- Lower bearing of a lamp's stem: slides up and down inside the pole and must not turn there. 3,000 a year.
- Pole: 21 mm bore, with one rib along its inside, drilled away for the first 16 mm at each end. The rib is 2.5 mm wide and round-nosed, and its nose is 8 mm from the axis.
- The bush sits on a spindle 12 mm across and 24.4 long, which turns inside it. Datum: the shoulder below the spindle, 14.2 mm across. Above the spindle is a shim, 14 mm across.
- Stroke 350 mm, dry, by hand. Lifted by the tip of its shade at full height, the lamp presses it sideways with about 100 N.
- It is fed into the pole from above, lower end first, by someone who cannot see the rib.

Acetal slides dry on metal and moulds well, and this shape would be slow to cut. It has no undercuts, so a plain two-part mould makes it.

The bush is a hub with twelve ribs, 20.6 mm across, which leaves 0.4 mm of play in the pole. The pole's rib fits between any two of them with about 0.24 mm each side, so the fitter never turns the bush more than 15 degrees to find it. Over the last 4 mm the ribs taper at 5 degrees and lead it in.

Ribs also keep the walls thin: 1.8 mm at most, on a hub wall of 0.9 to 1.2 mm, where a solid ring over 4 mm thick would sink. Draft is 0.5 degrees. The bore is 12.3 mm at the nose and opens to 12.7 at the other end. At 24 mm long, the bush has 0.4 mm of end play on its spindle.

The part in CadQuery (millimetres):

```python
"""Guide bush, drawn upside down: z = 0 is its upper end, and the nose, at z = 24, stands on the shoulder."""

import math
import cadquery as cq

BUSH_D = 20.6
BUSH_L = 24
BUSH_BORE = 12.3
BUSH_HUB_D = 15.2
RIBS, RIB_T, RIB_R, MOULD_DRAFT, NOSE_L, NOSE_TAPER = 12, 1.8, 0.8, 0.5, 4, 5  # the pole's rib runs between any two of these, whose noses lead it in

slope = math.tan(math.radians(MOULD_DRAFT))
pitch = 2 * math.pi / RIBS

# half angles of a rib at its tip, and of its root fillets at the hub and at the flank
tip = math.asin(RIB_T / BUSH_D)
root_r = BUSH_HUB_D / 2 + RIB_R
root = math.asin((RIB_T / 2 + RIB_R) / root_r)
flank_x = root_r * math.cos(root)
flank_r = math.hypot(flank_x, RIB_T / 2)
flank = math.atan2(RIB_T / 2, flank_x)


def polar(r, angle):
    return r * math.cos(angle), r * math.sin(angle)


star = cq.Workplane("XY").moveTo(*polar(BUSH_D / 2, -tip))
for i in range(RIBS):
    a, b = i * pitch, (i + 1) * pitch
    star = (
        star.threePointArc(polar(BUSH_D / 2, a), polar(BUSH_D / 2, a + tip))
        .lineTo(*polar(flank_r, a + flank))
        .tangentArcPoint(polar(BUSH_HUB_D / 2, a + root), relative=False)
        .threePointArc(polar(BUSH_HUB_D / 2, (a + b) / 2), polar(BUSH_HUB_D / 2, b - root))
        .tangentArcPoint(polar(flank_r, b - flank), relative=False)
        .lineTo(*polar(BUSH_D / 2, b - tip))
    )

bush = star.close().extrude(BUSH_L - NOSE_L, taper=MOULD_DRAFT)
bush = bush.faces(">Z").wires().toPending().extrude(NOSE_L, taper=NOSE_TAPER)

bore = (
    cq.Workplane("XY")
    .circle(BUSH_BORE / 2 + BUSH_L * slope)
    .extrude(BUSH_L, taper=MOULD_DRAFT)
)

result = bush.cut(bore)
```
